Each side of an underwater vehicle needs a level shelf between its inner upright plate and its outer guard ring, 124 mm apart. Measure x from mid-length, bow positive, and y outward from the inner plate, in mm. The inner plate has a slot for a 40 mm tenon at x 0 and M5 screws at 0 and ±215; the ring has slots for 24 mm tenons and M5 screws at ±179. All slots suit 12 mm sheet and are 3.2 mm deep. Vertical thrusters at (±148, 52), about 100 mm above, draw water up through the shelf into 78 mm inlets, and their leads drop through it. A lamp clamp on top takes two M4 bolts at x 210, y 57 and 113. Trim weights 20 mm across hang from M5 screws at (±76, 75). Lifting the vehicle by its ring puts up to 120 N on the outer edge. The sides are mirror images. Seawater, 100 shelves a year.

One shape can serve both sides if it works either way up. The shelf is therefore flat 12 mm HDPE with plain through holes, and its cross dowels rest on a 1.5 mm floor that puts them at mid-thickness. Turned over, it is the other side's shelf. At 100 a year it is routed, then drilled in the edges for the M5 screws.

The water openings are 97 mm across, wider than the 78 mm inlets. Centred under the thruster they would leave only 3.5 mm of sheet beside the inner plate, so they sit 5 mm further out and leave 8.5 mm.

The stern edge tapers from x −230 to −200. The bow edge can't do the same: at y 113 a matching taper would end at about x 203 and miss the lamp's outer bolt at 210. It runs square at x 232 instead. Further slots and a few small spare holes lie between and beside the thruster openings.

CAD program (CadQuery, mm):

```python
"""Lower wing: the shelf, drawn for the port side with its underside at z = 0.

y runs from the vehicle's centreline, so the inner plate's outboard face is at y = 170.
The dowel joints are turned over here: the dowels go in from below.
"""

import cadquery as cq

CLEAR = {2: 2.4, 3: 3.4, 4: 4.5, 5: 5.5, 6: 6.6}
BOTH = (-1, 1)
SHEET = 12
CORNER_R = 6
INNER_Y, OUTER_Y = 158, 294  # inboard faces
WING_Y = INNER_Y + SHEET
TENON = 3
TENON_R = 3
SHORT_TENON = 24
LONG_TENON = 40
DOWEL_BACK = 15
DOWEL_BORE, DOWEL_FLOOR, DOWEL_PUNCH, DOWEL_PAST = 9.92, 1.5, 5, 11  # pressed down on a floor, pushed out through a small hole
WING_INNER_X, WING_OUTER_X = (-215, 0, 215), (-179, 179)
WING_END = 230
WING_TIP = 200
LOWER_BOW = 232
DUCT_X = 148
WING_PORT, WING_PORT_AT = (60, 32), (47, 225)
WING_SLOT, WING_SLOT_AT = (58, 18), (49, 274)
TRIM_AT = (76, 245)
WING_SPARES = [((0, 264), 4.5), ((-122, 281), 3.4), ((122, 281), 3.4)]
NOZZLE_R = 48.5
PAD_REACH = 52
DUCT_Y = WING_Y + PAD_REACH
WAIST_D = 34
TOOL_CLAMP = (WAIST_D, 5, 28, 34, 7, 4)
LAMP_Y = 255
LAMP_CLAMP_X = 210


def tenon(x, y, width, way):
    """Outline points of a tenon on an edge that runs along x, in the order of rising x."""
    return [(x - width / 2, y), (x - width / 2, y + way * TENON), (x + width / 2, y + way * TENON), (x + width / 2, y)]


def is_corner(edge):
    """Whether an upright edge is one of the wing's four outer corners."""
    return abs(edge.Center().x) > WING_TIP - 1


def is_tenon_root(edge):
    """Whether an upright edge is where a tenon meets the wing's edge."""
    return not is_corner(edge) and WING_Y - 1 < edge.Center().y < OUTER_Y + 1


inner = tenon(0, WING_Y, LONG_TENON, -1)
outer = [p for x in WING_OUTER_X for p in tenon(x, OUTER_Y, SHORT_TENON, 1)]
corners = [(-WING_END, WING_Y), (LOWER_BOW, WING_Y), (LOWER_BOW, OUTER_Y), (-WING_TIP, OUTER_Y)]

wing = (
    cq.Workplane("XY")
    .polyline([corners[0], *inner, *corners[1:3], *reversed(outer), corners[3]])
    .close()
    .extrude(SHEET)
)
wing = wing.edges("|Z").filter(is_tenon_root).fillet(TENON_R - 0.4)
wing = wing.edges("|Z").filter(is_corner).fillet(CORNER_R)

# ducts, ports and slots
wing = (
    wing.faces(">Z")
    .workplane(origin=(0, 0, 0))
    .pushPoints([(sx * DUCT_X, DUCT_Y + 5) for sx in BOTH])
    .hole(2 * NOZZLE_R)
    .pushPoints([(sx * WING_PORT_AT[0], WING_PORT_AT[1]) for sx in BOTH])
    .slot2D(*WING_PORT, 90)
    .cutThruAll()
    .pushPoints([(sx * WING_SLOT_AT[0], WING_SLOT_AT[1]) for sx in BOTH])
    .slot2D(*WING_SLOT)
    .cutThruAll()
)

# cross-dowel joints: dowel bores from below, punch holes through, screw holes from the edges
dowels = [(x, WING_Y + DOWEL_BACK) for x in WING_INNER_X] + [(x, OUTER_Y - DOWEL_BACK) for x in WING_OUTER_X]
screw_length = TENON + DOWEL_BACK + DOWEL_PAST
bores = cq.Workplane("XY").pushPoints(dowels).circle(DOWEL_BORE / 2).extrude(SHEET - DOWEL_FLOOR)
inner_screws = (
    cq.Workplane("XZ", origin=(0, WING_Y - TENON, SHEET / 2))
    .pushPoints([(x, 0) for x in WING_INNER_X])
    .circle(CLEAR[5] / 2)
    .extrude(-screw_length)
)
outer_screws = (
    cq.Workplane("XZ", origin=(0, OUTER_Y + TENON, SHEET / 2))
    .pushPoints([(x, 0) for x in WING_OUTER_X])
    .circle(CLEAR[5] / 2)
    .extrude(screw_length)
)
wing = wing.cut(bores).cut(inner_screws).cut(outer_screws)

wing = (
    wing.faces(">Z")
    .workplane(origin=(0, 0, 0))
    .pushPoints(dowels)
    .hole(DOWEL_PUNCH)
    .pushPoints([(sx * TRIM_AT[0], TRIM_AT[1]) for sx in BOTH])
    .hole(CLEAR[5])
    .pushPoints([(LAMP_CLAMP_X, LAMP_Y + s * TOOL_CLAMP[2]) for s in BOTH])
    .hole(CLEAR[4])
)
for spot, d in WING_SPARES:
    wing = wing.faces(">Z").workplane(origin=(0, 0, 0)).pushPoints([spot]).hole(d)

result = wing
```
